The battery of a spray drone rides in a tray on top of its plastic tank. This part lies in the tray and holds the pack. Datum: tray floor, x = 0 on the centreline, y forward.

- Pack: up to 230 × 170 mm, 4 kg, tied with 20 to 25 mm webbing; 2 g landings
- Tray: 194 mm wide from y = −111 to 143; a mouth at least 110 mm wide continues to y = −130
- M5 threads in the floor at (0, −115), (−78, 132) and (78, 132); button heads 9.5 mm across
- Channels 5 mm deep in the floor, x = ±60 to ±82, y = −82 to 82, leave room for webbing
- Tank is HDPE and may warm by 40 K in the sun
- Chemical splashes; 4,000 a year

At 2 g the pack pulls with about 80 N, and the straps must not cut into the tank. A metal plate takes them: 2 mm 5052 aluminium, laser cut, folded, tumbled and anodised. No die is needed.

Two 10 mm rails are folded up along the sides. They stiffen the sheet and limit how far the pack can slip sideways; the 190 mm width drops into the tray with 2 mm to spare on each side.

HDPE grows far more than aluminium, about 1.2 mm more over the 247 mm between screws at 40 K. So the tail screw has a round hole, on a short tab, and the front two have 8 mm slots along y. All three lie beyond the pack's ends, with 237 mm between heads. The tank also grows across: over the 156 mm between the front screws it gains about 0.8 mm on the plate, and slots 5.5 mm wide would give the two screws only 0.5 mm in all and bind by 0.3 mm. So both slots are 6.5 mm wide. That gives the screws 1.5 mm, or 1.2 mm once the growth along y has brought them into the slots' round ends; the 9.5 mm heads still bear on both sides.

Strap slots of 28 × 4 mm stand in pairs over the channels, at three stations, so the webbing can loop under the metal. Eighteen slanted slots in the middle save about 24 g.

The model, in build123d:

```python
"""Battery plate."""

from build123d import *

CLEAR = {3: 3.4, 4: 4.5, 5: 5.5}  # clearance holes
PLATE_X, PLATE_Y, PLATE_T, PLATE_RAIL, PLATE_BEND_R, PLATE_TAB = 95, (-108, 140), 2, 10, 2, (24, -123)
RAIL_CORNER_R = 4
PLATE_SCREWS = ((0, -115), (-78, 132), (78, 132))  # beyond the battery's ends
PLATE_SLOT = (8, 6.5)  # at the two front screws, so that the tank can grow in the sun, along and across
STRAP_X, STRAP_Y, STRAP_SLOT = (66, 76), (-62, 0, 62), (28, 4)
VENT_X, VENT_Y, VENT_PITCH, VENTS, VENT_SLOT = 33, -61, 18, 9, (50, 5)


def both_sides(half):
    """An outline from its +x half."""
    return [*half, *((-p[0], *p[1:]) for p in reversed(half))]


def plate_flat(half_width, corner_r=0):
    """The battery plate's floor, with its tab, screw holes, strap slots and chevron of vents."""
    (tail, front), (tab_x, tab_y) = PLATE_Y, PLATE_TAB
    with BuildSketch() as flat:
        Polygon(*both_sides([(tab_x, tab_y), (tab_x + 10, tail), (half_width, tail), (half_width, front)]), align=None)
        fillet(flat.vertices().filter_by(lambda v: abs(v.X) < 50), 5)
        if corner_r:
            fillet(flat.vertices().filter_by(lambda v: abs(v.X) > half_width - 0.1), corner_r)
        with Locations(PLATE_SCREWS[0]):
            Circle(CLEAR[5] / 2, mode=Mode.SUBTRACT)
        with Locations(*PLATE_SCREWS[1:]):
            SlotOverall(*PLATE_SLOT, rotation=90, mode=Mode.SUBTRACT)
        with Locations(*((s * x, y) for x in STRAP_X for y in STRAP_Y for s in (1, -1))):
            SlotOverall(*STRAP_SLOT, rotation=90, mode=Mode.SUBTRACT)
        for side in (1, -1):
            with Locations(*((side * VENT_X, VENT_Y + k * VENT_PITCH) for k in range(VENTS))):
                SlotOverall(*VENT_SLOT, rotation=side * 45, mode=Mode.SUBTRACT)
    return flat.sketch


x, outer = PLATE_X, PLATE_BEND_R + PLATE_T
with BuildPart() as plate:
    extrude(plate_flat(x - outer), PLATE_T)
    with BuildSketch(Plane.XZ.offset(-PLATE_Y[1])) as rail:
        Polygon((x - outer, 0), (x, 0), (x, PLATE_RAIL), (x - PLATE_T, PLATE_RAIL), (x - PLATE_T, PLATE_T), (x - outer, PLATE_T), align=None)
        fillet(rail.vertices().filter_by(lambda v: (v.X, v.Y) == (x, 0)), outer - 0.001)
        fillet(rail.vertices().filter_by(lambda v: (v.X, v.Y) == (x - PLATE_T, PLATE_T)), PLATE_BEND_R - 0.001)
        mirror(about=Plane.YZ)
    extrude(amount=PLATE_Y[1] - PLATE_Y[0])
    fillet(plate.edges().filter_by(Axis.X).group_by(Axis.Z)[-1], RAIL_CORNER_R)

result = plate.part
```
